- Neighbour below: a 20 x 32 x 7 ball bearing at the top of a robot's wrist spindle. Its inner ring is 23.8 mm across at the upper face, which is the datum; its outer ring stands still.
- Neighbour above: an M20 x 1 lock nut, 32 mm across, turning with the spindle.
- The spindle's 20 mm journal ends 0.5 mm above the datum, followed by the thread's undercut.
- Job: let the nut clamp the inner ring without touching the outer one.
- Height is scarce: at most 1.5 mm.
- Clamp: take 3 kN. Speed: 60 rpm.
- Needed: 300 a year.

The nut is as wide as the whole bearing, so screwed straight down it would rub on the fixed outer ring. A thin ring under it solves that with a standard nut; a special nut with a turned collar would need the same height for the same gap.

One millimetre is enough to hold the nut clear, and stays within the height limit. The outside diameter of 23 mm keeps the ring inside the inner ring's 23.8 mm face. The bore is 20.1 mm. Half the ring's thickness still lies on the journal, which centres it; the other half is over the undercut.

The nut's side has 0.3 mm chamfers, which leave 58 mm² of face: 3,000 / 58 = 52 MPa, low for C45. The ring is turned from bar and parted off.

CAD program (CadQuery, mm):

```python
"""Wrist nut spacer."""

import math
import cadquery as cq

B6804 = (20, 32, 7)
NUT_SPACER_L = 1


def ring_shoulder(bearing):
    return bearing[0] + 0.32 * (bearing[1] - bearing[0])


inside, outside = B6804[0] + 0.1, math.floor(ring_shoulder(B6804))

spacer = (
    cq.Workplane("XY")
    .circle(outside / 2)
    .circle(inside / 2)
    .extrude(NUT_SPACER_L)
    .faces(">Z")
    .edges()
    .chamfer(0.3)
)

result = spacer
```
